The generator may make at most 75 dB(A) at 7 m, and the flat crown of its sheet metal roof faces the engine and the alternator. Please design the sound-absorbing piece for one bay of that roof. Each set has two equal bays, so 1,200 pieces a year.

Measure from the underside of the roof sheet and the bay's centre line. The crown is flat for 270 mm to each side, then slopes down at about 11°. Along the set, a cross rib and the flange of the next one leave 640 mm free. The ribs' feet are 64 mm below the sheet, and the lining must stay above them so that the roof can be set down and lifted off as one piece.

The lining carries only its own weight, hanging. It sees warm, moving air. The hottest part beneath it is the turbine, whose steel shield is about 520 mm below the roof sheet.

This is a plain block of foam, 591 × 530 × 25 mm, glued by its upper face. It is laser cut from flat sheet, so 1,200 rectangles a year need no cutting die. Ordinary foam burns readily, here above the turbine of a gas engine, so this is an open-cell polyurethane foam of a flame-retardant grade, UL 94 HF-1. Foam of that class goes out within seconds once the test flame is taken away, and lets no burning drops fall that would light what lies below.

The width stops 5 mm short of each edge of the crown. The whole face therefore lies on flat metal, and no edge is bent over the slope, where it would try to peel. The length leaves 49 mm of the bay free for the ribs.

A 25 mm layer on a hard sheet absorbs best near the frequency whose quarter wavelength equals its thickness: 343 / (4 × 0.025) = 3,400 Hz. It takes the sharper mechanical noise and does little for the low engine note. It leaves 39 mm above the ribs' feet. The noise level is to be measured on the complete set.

CAD program (build123d, mm):

```python
"""Roof lining, drawn where it hangs in the set.

z is measured from the underside of the skid: the underside of the roof sheet is at 1471.
x is measured from the outer face of the bay's first rib, y from the bay's centre line.
"""

import math
from build123d import *

SKIN = 2
FOAM = 25  # open-cell polyurethane, flame-retardant to UL 94 HF-1
CROWN_Z, CROWN_Y = 1473, 270
BOW_X = (290, 961, 1632, 2060)
WAYS = {"x": Vector(1, 0, 0), "y": Vector(0, 1, 0), "z": Vector(0, 0, 1)}


def about(middle, size):
    return (middle - size / 2, middle + size / 2)


def outline(points):
    corners = []
    for before, here, after in zip([points[-1], *points], points, [*points[1:], points[0]]):
        at, radius = Vector(*here[:2]), here[2] if len(here) > 2 else 0
        if radius:
            back, on = ((Vector(*p[:2]) - at).normalized() for p in (before, after))
            half = math.radians(back.get_angle(on)) / 2
            corners.append((at + back * (radius / math.tan(half)), at + (back + on).normalized() * (radius / math.sin(half) - radius), at + on * (radius / math.tan(half))))
        else:
            corners.append((at,))
    with BuildSketch() as sketch:
        with BuildLine():
            for corner, following in zip(corners, [*corners[1:], corners[0]]):
                if len(corner) == 3:
                    ThreePointArc(*corner)
                if (corner[-1] - following[0]).length > 1e-6:
                    Line(corner[-1], following[0])
        make_face()
    return sketch.sketch


def oblong(u, v, radius=0):
    return outline([(u[0], v[0], radius), (u[1], v[0], radius), (u[1], v[1], radius), (u[0], v[1], radius)])


def prism(sketch, axis, span, mode=Mode.ADD):
    plane, way = ({"x": Plane.YZ, "y": Plane.XZ, "z": Plane.XY}[axis], WAYS[axis]) if isinstance(axis, str) else (axis, axis.z_dir)
    extrude(sketch.moved(Pos(way * min(span)) * plane.location), amount=max(span) - min(span), dir=way, mode=mode)


def block(x, y, z, mode=Mode.ADD):
    prism(oblong(x, y), "z", z, mode)


with BuildPart() as part:
    block((40, BOW_X[1] - BOW_X[0] - 40), about(0, 2 * CROWN_Y - 10), (CROWN_Z - SKIN - FOAM, CROWN_Z - SKIN))

result = part.part
```
